Frame and suction chamber of a pool cleaner. Datum: centre of the chassis deck; x across, y rearward, z up.
- Chassis: a spigot of 54.9 x 73.2 mm, 4.6 mm high, enters the chamber from below.
- Inside, an arch of 30 mm radius, 49 mm long, hangs from a shaft along x at y 0, z 57; the arch's centre lies 36.6 mm below the shaft. The front and rear walls stop it at about 10 degrees each way, 1,000 blows a minute.
- That shaft's bushings: 17.6 mm with a flat, in both side walls.
- Gear shafts along x at (y 15, z 31), on -x only, and (y 45, z 30); a pawl clip on -x at (y -13.4, z 16), whose steel leaf rises to z 48 and goes in with it. Gears fill the space out to x ±56. Clips and plugs snap in from outside.
- Above: a 40.4 mm rotating hub at x = y = 0, its flange resting at z 91. The housing locates at (±24, ±33.5).
- A gear on +x is thrust outward with 9 N.
- Suction to 30 kPa; sandy pool water.
- 30,000 a year.

Every shaft position hangs on this piece, so I make chamber and bearings as one ABS moulding; one tool then holds all the centre distances. It opens downward, and a slide on each side forms the shaft seats and latch windows.

The walls are 3 mm. At 30 kPa a 73 mm strip held at its corners sees 0.03 x 73²/(2 x 9) = 9 MPa. The front and rear walls have 1 degree of draft, and their spacing sets the arch's swing.

A cheek on each side, 3.7 mm thick at its foot, carries the outer shaft ends. Two 2.6 mm ties join each cheek to the chamber. On +x they run on up the cheek as gussets, because the gear there pushes outward and would lose mesh if the cheek bent. A notch 10 mm wide and 4 mm high under each tie lets sand wash through. The 40.8 mm roof port leaves 0.2 mm round the hub. Four 4 mm pins on the roof locate the housing.

The model, in build123d:

```python
"""Support brace. Here z = 0 lies 19 mm below the chassis deck (DECK_Z); x and y are the brief's."""

import math
from build123d import *

DRAFT = 0.6  # degrees, on hidden moulded walls
SLOPE = math.tan(math.radians(DRAFT))
WALL = 3
PLAY = 0.15  # a side, in journals that water lubricates
POST_X = 24
POST_Y = 33.5
POST_PIN = 4
POST_PIN_H = 7
DECK_Z = 19
AXLE_Z = 76
SWING = 10
ARCH_R = 30
ARCH_DROP = 36.6
CHAMBER_X, CHAMBER_DRAFT, ROOF_Z, ROOF_PORT = 27.6, 1, 110, 40.8
CHAMBER_Y = (ARCH_R / math.cos(math.radians(CHAMBER_DRAFT)) + ARCH_DROP * math.sin(math.radians(SWING))
             + (AXLE_Z - ARCH_DROP * math.cos(math.radians(SWING)) - DECK_Z) * math.tan(math.radians(CHAMBER_DRAFT)))  # the arch strikes it at the end of its swing
CHEEK_IN, CHEEK_OUT = 56.5, 60.2
CHEEK = [(-39, DECK_Z), (60, DECK_Z), (59, 56), (31, 80), (12, 90), (-15, 90), (-38, 62)]
TIES = [(-1, -36, 56), (-1, -6, 29), (1, -36, 43), (1, 29, 37)]  # side, y, top: ribs between the chamber and its cheeks
TIE_T, GUSSET_X, GUSSET_TOPS = 2.6, 46, (62, 78)  # on +x the ties run on up the cheek, which keeps the gear there in mesh
LIMBER_X, LIMBER_W, LIMBER_H = 41, 10, 4  # a notch under each tie lets sand wash through
BUSH_D = 17.6
BUSH_FLAT = 8.1
RATCHET_ROOT = 17.8
PAWL_AT = 210
PAWL_T = 0.25
PAWL_POST_Z = 35
PAWL_PRESS = 0.2
PAWL_BEND = 20
PAWL_BEND_AT = 5.2
PAWL_BEND_R = 2
PAWL_PIN_D = 3.6
MODULE = 1.25
PINION = 12
WHEEL = 36
STEERING = 72
SHAFT_DIP = 31  # degrees that the drive shaft lies below and behind the axle
SHAFT_JOURNAL = 5
PLUG_D = 18
CLIP_POST = 9
CLIP_GAP = 5
CLIP_LEG_T = 1.8
CLIP_LEG_W = 7
CLIP_BARB = 0.8
PIN_D = 6
NEAR, FAR = MODULE * (PINION + WHEEL) / 2, MODULE * (PINION + STEERING) / 2
CENTRE_DIP = SHAFT_DIP + math.degrees(math.acos(FAR / 2 / NEAR))
AXLE = (0, AXLE_Z)
SHAFT = (FAR * math.cos(math.radians(SHAFT_DIP)), AXLE_Z - FAR * math.sin(math.radians(SHAFT_DIP)))
CENTRE = (NEAR * math.cos(math.radians(CENTRE_DIP)), AXLE_Z - NEAR * math.sin(math.radians(CENTRE_DIP)))
PAWL_ARC = PAWL_BEND_R + PAWL_T / 2
PAWL_FACE = RATCHET_ROOT * math.cos(math.radians(PAWL_AT)) + PAWL_PRESS
PAWL_POST = (PAWL_FACE + PAWL_BEND_R + PAWL_BEND_AT * math.sin(math.radians(PAWL_BEND)) - PAWL_ARC * math.cos(math.radians(PAWL_BEND)), PAWL_POST_Z)
PAWL_TIP = AXLE_Z + RATCHET_ROOT * math.sin(math.radians(PAWL_AT)) - 0.3


def across(at, turn=0):
    """The place of a piece on a cross shaft through (y, z): its own z runs along x."""
    return Pos(0, *at) * Plane.YZ.location * Rot(0, 0, turn)


def turned(*profile):
    """The body of a profile (r, z) about Z."""
    with BuildPart() as body:
        with BuildSketch(Plane.XZ):
            Polygon(*profile, align=None)
        revolve(axis=Axis.Z)
    return body.part


def peg(d, z0, z1, slope=SLOPE):
    """A round body that is d across at z0 and narrows toward z1."""
    return turned((0, z0), (d / 2, z0), (d / 2 - slope * abs(z1 - z0), z1), (0, z1))


def tapered(*levels):
    """A block through rectangles (z, x0, x1, y0, y1)."""
    return Solid.make_loft([Wire.make_polygon([(x0, y0, z), (x1, y0, z), (x1, y1, z), (x0, y1, z)]) for z, x0, x1, y0, y1 in levels], ruled=True)


def rib(x0, x1, y0, y1, z0, z1, slope=SLOPE):
    """A block that narrows from z0 toward z1."""
    less = slope * abs(z1 - z0)
    return tapered((z0, x0, x1, y0, y1), (z1, x0 + less, x1 - less, y0 + less, y1 - less))


POSTS = [(x, y) for x in (-POST_X, POST_X) for y in (-POST_Y, POST_Y)]


def chamber(more):
    """The chamber's room, wider and higher by more."""
    high = ROOF_Z - WALL + more - DECK_Z
    with BuildPart() as body:
        for up in (0, high):
            with BuildSketch(Plane.XY.offset(DECK_Z + up)):
                RectangleRounded(2 * (CHAMBER_X + more - SLOPE * up), 2 * (CHAMBER_Y + more - math.tan(math.radians(CHAMBER_DRAFT)) * up), 0.8 + 0.7 * more)
        loft(ruled=True)
    return body.part


def keyed(d, flat, z0, z1):
    """A round body with a flat on +x, without draft."""
    with BuildPart() as body:
        with BuildSketch(Plane.XY.offset(z0)):
            Circle(d / 2)
            with Locations((flat, 0)):
                Rectangle(d, d, align=(Align.MIN, Align.CENTER), mode=Mode.SUBTRACT)
        extrude(amount=z1 - z0)
    return body.part


def brace_holes(side):
    """The seats and latch windows in one side of the brace, and on -x the slot that lets the pawl in; all but the bushing's seat widen outward."""
    def seat(at, d, inner, outer):
        return across(at) * peg(d, side * inner, side * outer, -SLOPE)
    near, middle, far = CHAMBER_X - 2, CHEEK_IN - 0.5, CHEEK_OUT + 5
    holes = [across(AXLE, 90) * keyed(BUSH_D, BUSH_FLAT, side * near, side * middle)]
    if side < 0:
        holes += [seat(CENTRE, PIN_D - 0.2, near, middle), seat(PAWL_POST, PAWL_PIN_D, near, middle), seat(SHAFT, SHAFT_JOURNAL + 2 * PLAY, middle, far)]
        holes.append(across((PAWL_FACE, PAWL_POST_Z)) * rib(-1.3, 2.8, 0, PAWL_TIP - PAWL_POST_Z + 1, -middle, -far, -SLOPE))
    for at, post in ((AXLE, PLUG_D), *(((CENTRE, CLIP_POST), (PAWL_POST, CLIP_POST)) if side < 0 else ((SHAFT, CLIP_POST),))):
        holes.append(seat(at, post + 0.1, middle, far))
        leg, half = post / 2 + CLIP_GAP, CLIP_LEG_W / 2 + 0.05
        holes += [across(at, turn) * rib(leg - CLIP_BARB - 0.4, leg + CLIP_LEG_T + 0.2, -half, half, side * middle, side * far, -SLOPE) for turn in (0, 180)]
    return holes


def limbers():
    return [rib(side * LIMBER_X - LIMBER_W / 2, side * LIMBER_X + LIMBER_W / 2, y - 2.5, y + 2.5, DECK_Z, DECK_Z + LIMBER_H, 0.1) for side, y, top in TIES]


with BuildPart() as brace:
    add(chamber(WALL))
    with BuildPart(mode=Mode.PRIVATE) as cheek:
        with BuildSketch(Plane.YZ.offset(CHEEK_IN - 1)) as plate:
            Polygon(*CHEEK, align=None)
            fillet(plate.vertices().filter_by(lambda v: v.Y > DECK_Z + 1), 8)
        extrude(amount=6)
        add(rib(CHEEK_IN, CHEEK_OUT, -100, 100, DECK_Z, ROOF_Z), mode=Mode.INTERSECT)
        mirror(about=Plane.YZ)
    add(cheek.part)
    for side, y, top in TIES:
        add(rib(*sorted((side * (CHAMBER_X + 1), side * (CHEEK_IN + 1.5))), y - TIE_T / 2, y + TIE_T / 2, DECK_Z, top))
    for (side, y, top), high in zip(TIES[2:], GUSSET_TOPS):
        levels = [(z, x, TIE_T / 2 - SLOPE * (z - DECK_Z)) for z, x in ((top, GUSSET_X), (high, CHEEK_IN - 1))]
        add(tapered(*((z, x, CHEEK_IN + 1.5, y - half, y + half) for z, x, half in levels)))
    add([chamber(0), *limbers()], mode=Mode.SUBTRACT)
    add(peg(ROOF_PORT, ROOF_Z - WALL - 1, ROOF_Z + 1, -SLOPE), mode=Mode.SUBTRACT)
    with Locations(*POSTS):
        top = ROOF_Z + POST_PIN_H
        add(turned((0, ROOF_Z - 1), (POST_PIN / 2, ROOF_Z - 1), (POST_PIN / 2 - 0.09, top - 0.5), (POST_PIN / 2 - 0.5, top), (0, top)))
    add(brace_holes(-1) + brace_holes(1), mode=Mode.SUBTRACT)

result = brace.part
```
